We need the piece between a vehicle's floor plate and the bolted seat of a suspension pivot. It must carry the seat's load into the floor and into the upright steel beside it.

Datum: the seat's middle on the floor plate's upper face, x away from the upright.
- Upright: its face is at x = -45. It is either a continuous 8 mm wall or the ends of two 8 mm gussets, 20 high, at y = ±25.
- Seat foot: 88 (x) by 92 (y), underside at z = 11. It takes four M8 screws at (±22, ±37) and two 8 mm dowels at (22, 18) and (-22, -18).

Load: 2.7 kN upwards, since the vehicle hangs from its seats, and 144 N m about y that lifts the side away from the upright, both doubled in jolts. The three seats of a vehicle must lie in one plane. Indoor use, 450 pieces a year.

The pad has to be a flat, threaded seat and a bridge to the upright. I make it from S235 plate, laser-cut to 90 x 92, so it butts against the upright and backs the whole foot.

The upper edge on that side has a 5 mm chamfer. The weld lies in it and is dressed flush, because the foot reaches to within 1 mm of the upright and would otherwise rock on the bead.

Welding pulls the floor plate, so the seat face is milled afterwards, all three pads to one plane at 11 mm. Only then are the four M8 threads and two dowel holes made, right through.

In a jolt, the foot tips about its edge at the upright. The two far screws, 66 mm from that edge, hold 5.4 kN x 44 mm + 288 N m = 526 N m, or 4.0 kN each. Ten millimetres of engaged M8 thread carries that easily.

The part in build123d (millimetres):

```python
"""Seat pad."""

from build123d import *

FOOT_HOLES = (22, 37)
SEAT_DOWELS = [(22, 18), (-22, -18)]
SEAT_PAD, WELD_CHAMFER = (90, 92, 11), 5  # leads each pivot's load into the web or the gussets beside it; faced after welding
CUT = Mode.SUBTRACT


def corners(x, y):
    return [(x, y), (-x, y), (-x, -y), (x, -y)]


def holes(points, d):
    with Locations(*points):
        Circle(d / 2, mode=CUT)


with BuildPart() as pad:
    with BuildSketch():
        RectangleRounded(*SEAT_PAD[:2], 3)
        holes(corners(*FOOT_HOLES) + SEAT_DOWELS, 8)
    extrude(amount=SEAT_PAD[2])
    split(bisect_by=Plane((WELD_CHAMFER - SEAT_PAD[0] / 2, 0, SEAT_PAD[2]), z_dir=(1, 0, -1)))  # this weld is dressed flush under the seat's foot

result = pad.part
```
